Front panel for the pull-out dust box of a vacuum sweeper. It closes the opening in the machine's tail and holds the latch and the handle.

Datum: middle of the box's lower edge. The box is welded sheet steel, 477 mm wide and 110 mm high. The opening left by the neighbouring covers is 488 mm wide and runs from 13 mm below datum to 125 mm above. A self-adhesive lip seal, 4 mm wide, must fit round your inner side, outside the box.

The latch snaps into a 46 × 58 mm cut-out in sheet up to 1.5 mm; its middle sits 45 mm below the catch, which is at 113 mm. Its rim is 70 mm high. The handle has M5 screws from outside, 160 mm apart, and feet 18 mm high. Behind you is a 34 mm air duct under up to 1,000 Pa of suction.

The full box weighs about 18 kg and slides on its floor. 200 a year.

The latch limits the thickness to 1.5 mm, and the steel box asks for steel that welds to it, so this is a flat laser-cut plate in DC01.

It is 486 × 134 mm, which leaves 1 mm at each side and 2 mm above and below. It overlaps the box by 4.5 mm at the sides, just enough for the 4 mm seal, and by 11 and 13 mm below and above.

The latch's cut-out is centred 68 mm above datum. Its rim reaches down to 33 mm, so the handle goes below it, with screws at 15 mm. That leaves 9 mm between the handle's feet and the latch.

The sheet is too thin for an M5 thread, and the duct behind is awkward to reach with a spanner. Two 7 mm holes therefore take weld nuts on the inner side. The corners have 4 mm radii. Coating follows after the box is welded.

The part in CadQuery (millimetres):

```python
"""Dust box face, drawn where it sits in the machine: the datum, the middle of the box's lower edge, lies at (0, 235.5, 443). z points up and y outward."""

import cadquery as cq

LATCH_CUT = (46, 58)
LATCH_DROP = 45
THIN_T = 1.5
WELD_HOLE = {5: 7, 6: 8}
DRAWER_HANDLE_Z = 458
SHELF_LIP = 556
FACE_Y = 235.5
FACE_HALF = 243
DRAWER_FACE = (432, 566)
HANDLE_PITCH = 160
SIDES = (1, -1)


def window(width, height, z, r):
    """A plate with rounded corners, centred at height z, from the face's inner side outward."""
    return (
        cq.Workplane("XZ", origin=(0, FACE_Y, z))
        .rect(width, height)
        .extrude(-THIN_T)
        .edges("|Y")
        .fillet(r)
    )


def latch_cut(z):
    return window(*LATCH_CUT, z, 2)


DRAWER_LATCH_Z = SHELF_LIP - LATCH_DROP


def face_plate(low, top):
    return window(2 * FACE_HALF, top - low, (low + top) / 2, 4)


DRAWER_SCREWS = [(s * HANDLE_PITCH / 2, DRAWER_HANDLE_Z) for s in SIDES]

screw_holes = (
    cq.Workplane("XZ", origin=(0, FACE_Y, 0))
    .pushPoints(DRAWER_SCREWS)
    .circle(WELD_HOLE[5] / 2)
    .extrude(-THIN_T)
)

face = face_plate(*DRAWER_FACE).cut(latch_cut(DRAWER_LATCH_Z)).cut(screw_holes)

result = face
```
